The knife of an automatic kebab grill rides on a tall column. Its drives need a skin against fat and heat. You have the right half.

Datum: the column's middle plane (x), its front face (y, backward), its foot (z).
- The column is 154 wide, 240 deep and 1,317 high outside.
- End plates, 10 thick, close foot and top. They are 151 wide and 237 deep, and can be tapped on all edges.
- In front, an arm's fin 6 thick travels up and down at x 19. Its slot is 16 wide, and your edge is the slot's right side, which also carries a glued lip.
- At the rear the left half meets you at x 0.
- An energy chain's M25 fitting enters the rear at x 53, z 164.
- The machine's base stands 26 mm from the right side, 21 at its hatch's screw heads, and hides it wherever the column moves. Its top edge rises to the rear, from z 195 to z 226 over the column's travel.

It must come off for service without dismantling the base.

Only splashes, radiant heat and the energy chain's light pull act on this skin, so 1.5 mm 304 sheet is enough. At 1,317 mm tall it needs stiffness, and two full-length bends give it that. One laser-cut blank wraps from the slot round the side to the middle of the back, so no seam lies on the side that faces the meat.

The front edge is at x 27, half the 16 mm slot from the fin's plane. The rear edge stops 0.2 mm short of the middle so that the two halves don't fight each other.

The screws follow from where a driver can reach. At the top, two go in from the side and one from the rear. At the foot the base blocks the side, so there one goes in from the front, at x 52, and one from the rear, at x 40. All five holes are 4.5 mm for M4 screws into the end plates' edges.

A 25.2 mm hole in the back takes the chain's fitting.

The shell can't come off sideways: its back would have to travel 75 mm to clear the end plates, and the base leaves 26. It is drawn straight up instead, and the base stays whole. The left half and the top end plate come off first, because the lip would catch under that plate. The chain's six cables must also be disconnected at one end and drawn out of the hole, which is closed all round. On the way out the shell's top rises to about 2.7 m above the floor, so that height must be free.

The part in CadQuery (millimetres):

```python
"""Right shell. x = 0 is the column's middle plane; the column's front face is at y = -75 and its foot at z = 60."""

import cadquery as cq

SKIN = 1.5
CLEAR = {3: 3.4, 4: 4.5, 5: 5.5, 6: 6.6, 8: 9, 12: 13}

BLOCK_H = 30
BED_Z = 90
COLUMN_X, COLUMN_HALF, COLUMN_Y, COLUMN_TOP = -463, 77, (-75, 165), 1377
COLUMN_Z = BED_Z - BLOCK_H
END_T = 10
SLOT_X = (-37, 19)
SLOT_W = 16
END_LEVELS = (COLUMN_Z + END_T / 2, COLUMN_TOP - END_T / 2)
SHELL_Y, SHELL_REAR_X, SHELL_FRONT_X = (-40, 130), 40, 52
WAY_CHAIN_X = -410
WAY_CHAIN_Z = (88, 224)
FITTING_D = 25
BEND_R = SKIN  # inside the bend

front_edge, rear_edge = SLOT_X[1] + SLOT_W / 2, 0.2
front, rear = COLUMN_Y
bend = BEND_R + SKIN  # from the outer corner to where the bend starts

# One half of the column's skin, from its slot round to the middle of the back.
skin = (
    cq.Workplane("XY", origin=(0, 0, COLUMN_Z))
    .moveTo(front_edge, front)
    .lineTo(COLUMN_HALF - bend, front)
    .tangentArcPoint((COLUMN_HALF, front + bend), relative=False)
    .lineTo(COLUMN_HALF, rear - bend)
    .tangentArcPoint((COLUMN_HALF - bend, rear), relative=False)
    .lineTo(rear_edge, rear)
    .lineTo(rear_edge, rear - SKIN)
    .lineTo(COLUMN_HALF - bend, rear - SKIN)
    .tangentArcPoint((COLUMN_HALF - SKIN, rear - bend), relative=False)
    .lineTo(COLUMN_HALF - SKIN, front + bend)
    .tangentArcPoint((COLUMN_HALF - bend, front + SKIN), relative=False)
    .lineTo(front_edge, front + SKIN)
    .close()
    .extrude(COLUMN_TOP - COLUMN_Z)
)

# the base hides the right shell's foot, so that is screwed from the front
side_holes = (
    cq.Workplane("YZ", origin=(COLUMN_HALF, 0, 0))
    .pushPoints([(y, END_LEVELS[1]) for y in SHELL_Y])
    .circle(CLEAR[4] / 2)
    .extrude(-SKIN)
)
front_hole = (
    cq.Workplane("XZ", origin=(0, front, 0))
    .pushPoints([(SHELL_FRONT_X, END_LEVELS[0])])
    .circle(CLEAR[4] / 2)
    .extrude(-SKIN)
)
rear_holes = (
    cq.Workplane("XZ", origin=(0, rear, 0))
    .pushPoints([(SHELL_REAR_X, z) for z in END_LEVELS])
    .circle(CLEAR[4] / 2)
    .extrude(SKIN)
)
fitting_hole = (
    cq.Workplane("XZ", origin=(0, rear, 0))
    .pushPoints([(WAY_CHAIN_X - COLUMN_X, WAY_CHAIN_Z[1])])
    .circle((FITTING_D + 0.2) / 2)
    .extrude(SKIN)
)

result = skin.cut(side_holes).cut(front_hole).cut(rear_holes).cut(fitting_hole)
```
